A blower that dries floors draws its air in from above. This part guards the inlet, stores the cord and locates a second unit stacked on top. Heights are from the roof at the foot of the inlet; positions are from the wheel's axis.

- Inlet: a raised collar of 160 mm outside radius, 37 mm high, with a 220 mm throat whose mouth is rounded by 38 mm.
- Roof: falls outward at 9° from the collar.
- Screw posts: at x ±114, y ±134, tops 16 mm up, cored for 4.8 mm screws.
- Cord: 4.6 m long, 8.4 mm thick, wound by hand.
- Stacked unit: its flat base rests on this part. A ring 248 x 254 mm outside, corners cut by 32 mm at 37°, reaches 6 mm down. Four rubber feet, 20 mm across, reach 9 mm down beside this part, at x, y of (-170, -165), (-170, 211), (160, 211) and (175, -112).
- Safety: a 12 mm finger must not pass; a hand leans on it with 150 N.
- Damp rooms and knocks; 20,000 a year.

One PP injection moulding with a straight pull does all three jobs.

Seventeen bars at 14.2 mm pitch, 3.4 mm wide at their thickest, leave 10.8 mm between them and 11.7 mm at the window's edge. A palm covers about five bars, so each takes 30 N over 248 mm. At 7 mm deep a bar would see about 75 MPa as a simple beam, more than PP bears. The bars therefore deepen to 18 mm in the middle, which gives about 11 MPa. Cross ribs spread the load.

Under the frame hangs a skirt 338 mm across with 105 mm corners. One turn of cord takes about 1.2 m, so four hold it all. The skirt's edge follows the roof, so the cord can't wedge under it.

Four short ribs centre the skirt on the collar and keep knocks off the posts. Screw heads sit in 5 mm recesses, below the stacked base. The window's sides flare by 10° to guide the ring in.

CAD program (CadQuery, mm):

```python
"""Intake grille. z runs up the wheel's axis, and the roof at the inlet's foot is at z = 40."""

from math import hypot, radians, tan
import cadquery as cq

WALL = 3
DRAFT = 1
RIB_DRAFT = 0.5
PLAY = 0.3
SMALL, LARGE = 4, 4.8  # thread-forming screws
CLEAR = {SMALL: 4.5, LARGE: 5.4}
BOSS = {SMALL: 9, LARGE: 10}
ROOF, ROOF_SLOPE = 40, 9  # the conical roof, at the inlet's foot
INLET_R = 160
POSTS, POST_TOP = [(x, y) for x in (-114, 114) for y in (-134, 134)], 56
RIM_LEFT, RIM_RIGHT, RIM_HALF, RIM_CUT, RIM, KNEE = -192, 178, 182, 56, 71, 76
CROWN, CROWN_HALF, CROWN_CUT, CUT_ANGLE = 92, 151, 34, 37
WINDOW_X, WINDOW_Y, WINDOW_CUT = 124, 127, 32
BAR_LOW, BAR_HIGH, BAR_W, RIB_W, PITCH, BARS = 78, 85, 3.4, 2.8, 14.2, 17
KEEL, KEEL_IN, KEEL_OUT = 67, 105, 138  # the bars deepen toward the middle
INNER_X, OUTER_X, RAY_X, DIAGONAL_X = 26.5, 78, (8.5, 35), 100
RECESS_D, RECESS = 12.5, CROWN - 5
SKIRT_HALF, SKIRT_R = 169, 105  # the cord winds on it


def rounded(corners, radius):
    """A closed wire through corners (x, y), all rounded by radius."""
    wire = cq.Wire.makePolygon([cq.Vector(x, y, 0) for x, y in corners], close=True)
    return wire.fillet2D(radius, wire.Vertices()) if radius else wire


def drafted(outline, start, end, angle, neutral=None):
    """A prism that narrows by angle from start to end, and has the size of outline(0) at neutral (or at start)."""
    neutral = start if neutral is None else neutral
    slope = tan(radians(angle)) * (1 if end > start else -1)
    wires = [outline((z - neutral) * slope).moved(cq.Location((0, 0, z))) for z in (start, end)]
    return cq.Solid.makeLoft(wires, True)


def oblong(x0, x1, y0, y1, radius=0, t=0):
    """A rectangle, drawn in by t."""
    x0, x1, y0, y1 = x0 + t, x1 - t, y0 + t, y1 - t
    return rounded([(x0, y0), (x1, y0), (x1, y1), (x0, y1)], radius - t if radius else 0)


def peg(at, d, start, end, angle=RIB_DRAFT):
    """A round boss or core pin of diameter d at end, which widens toward start."""
    root = d / 2 + abs(end - start) * tan(radians(angle))
    way = cq.Vector(0, 0, 1 if end > start else -1)
    return cq.Solid.makeCone(root, d / 2, abs(end - start), cq.Vector(*at, start), way)


def octagon(left, right, half, cut, radius, t=0):
    """An eight-sided outline with its corners cut at CUT_ANGLE, drawn in by t."""
    low = half - cut * tan(radians(CUT_ANGLE)) - t * tan(radians(45 - CUT_ANGLE / 2))
    cut_in = cut + t * tan(radians(CUT_ANGLE / 2))
    corners = [(right - t, low), (right - cut_in, half - t), (left + cut_in, half - t), (left + t, low)]
    return rounded(corners + [(x, -y) for x, y in corners[::-1]], radius - t)


def window(t, low=BAR_LOW):
    return drafted(
        lambda inset: octagon(-WINDOW_X, WINDOW_X, WINDOW_Y, WINDOW_CUT, 18, inset - t),
        CROWN + 1, low, 10, neutral=BAR_LOW,
    )


def frame_form(t):
    """The grille's frame as a solid, t inside its skin."""
    knee = KNEE - 0.6 * t
    sections = [
        octagon(RIM_LEFT, RIM_RIGHT, RIM_HALF, RIM_CUT, 14, t).moved(cq.Location((0, 0, RIM))),
        octagon(RIM_LEFT, RIM_RIGHT, RIM_HALF, RIM_CUT, 14, t + 0.2).moved(cq.Location((0, 0, knee))),
        octagon(-CROWN_HALF, CROWN_HALF, CROWN_HALF, CROWN_CUT, 14, t / 4).moved(cq.Location((0, 0, CROWN - t))),
    ]
    form = cq.Workplane(obj=cq.Solid.makeLoft(sections, True))
    form = form.edges().filter(lambda e: abs(e.Center().z - knee) < 0.01).fillet(4.5 - t)
    form = form.faces(">Z").edges().fillet(12 - t)
    form = form.cut(window(t))
    form = form.newObject(form.faces(">Z").val().innerWires()[0].Edges()).fillet(6 - t)
    for post in POSTS:
        form = form.cut(peg(post, RECESS_D + 1.6 * t, CROWN + 1, RECESS - t, DRAFT))
    return form


def lattice(runs, end, angle):
    """The bars and ribs along runs, which narrow by angle from BAR_LOW to end."""
    inset = abs(end - BAR_LOW) * tan(radians(angle))
    bars = []
    for (x0, row0), (x1, row1) in runs:
        dx, dy = x1 - x0, (row1 - row0) * PITCH
        w = (BAR_W if row0 == row1 else RIB_W) / 2
        across = cq.Plane(origin=(x0, row0 * PITCH, 0), xDir=(-dy, dx, 0), normal=(dx, dy, 0))
        bars.append(
            cq.Workplane(across)
            .polyline([(-w, BAR_LOW), (w, BAR_LOW), (w - inset, end), (inset - w, end)])
            .close()
            .extrude(hypot(dx, dy))
            .val()
        )
    return cq.Workplane("XY").newObject(bars).combine()


def make_intake_grille():
    runs = [((-WINDOW_X - 5, row), (WINDOW_X + 5, row)) for row in range(-(BARS // 2), BARS // 2 + 1)]  # (x, row) to (x, row)
    for side in (-1, 1):
        runs += [((side * OUTER_X, -6), (side * OUTER_X, 6)), ((side * INNER_X, -2), (side * INNER_X, 2))]
        runs += [((side * INNER_X / 2, -2), (side * INNER_X / 2, 2)), ((0, side), (0, 2 * side))]
        for up in (-1, 1):
            runs += [((side * INNER_X, 2 * up), (side * DIAGONAL_X, 8 * up)), ((side * RAY_X[0], 2 * up), (side * RAY_X[1], 9.3 * up))]

    plate = cq.Workplane("XY", origin=(0, 0, BAR_HIGH - 2)).box(INNER_X, 2 * PITCH, 2, centered=(True, True, False))  # centre plate
    bars = (
        lattice(runs, KEEL, 2)
        .intersect(cq.Solid.makeCone(KEEL_IN, KEEL_OUT, BAR_LOW - KEEL, cq.Vector(0, 0, KEEL)))
        .union(lattice(runs, BAR_HIGH, 3))
        .union(plate)
        .intersect(window(WALL / 2, KEEL))
    )

    def ring(t):
        return oblong(-SKIRT_HALF, SKIRT_HALF, -SKIRT_HALF, SKIRT_HALF, SKIRT_R, t)

    skirt = cq.Workplane(obj=drafted(ring, CROWN, ROOF - 9, RIB_DRAFT, neutral=ROOF))
    skirt = skirt.cut(drafted(lambda t: ring(1.8 + t), ROOF - 9, CROWN, RIB_DRAFT, neutral=ROOF))
    # its edge follows the roof, so the cord can't wedge under it
    skirt = skirt.cut(
        cq.Solid.makeCone(INLET_R + 10 / tan(radians(ROOF_SLOPE)), INLET_R, 10, cq.Vector(0, 0, ROOF - 9))
    )
    # they centre it on the inlet and take knocks off the posts
    rib = drafted(
        lambda t: oblong(INLET_R + PLAY, SKIRT_HALF - 1, -0.9, 0.9, t=t),
        CROWN, ROOF + 4, RIB_DRAFT, neutral=ROOF + 4,
    )
    for angle in (0, 90, 180, 270):
        skirt = skirt.union(rib.rotate(cq.Vector(0, 0, 0), cq.Vector(0, 0, 1), angle))
    outside = cq.Workplane(obj=cq.Solid.makeBox(400, 400, 30, cq.Vector(-200, -200, RIM))).cut(frame_form(WALL / 2))
    skirt = skirt.cut(outside)

    grille = frame_form(0).cut(frame_form(WALL)).union(bars).union(skirt)
    for post in POSTS:
        grille = grille.union(peg(post, BOSS[LARGE], RECESS - 1, POST_TOP))
    for post in POSTS:
        grille = grille.cut(peg(post, CLEAR[LARGE], POST_TOP, RECESS))
    return grille


result = make_intake_grille()
```
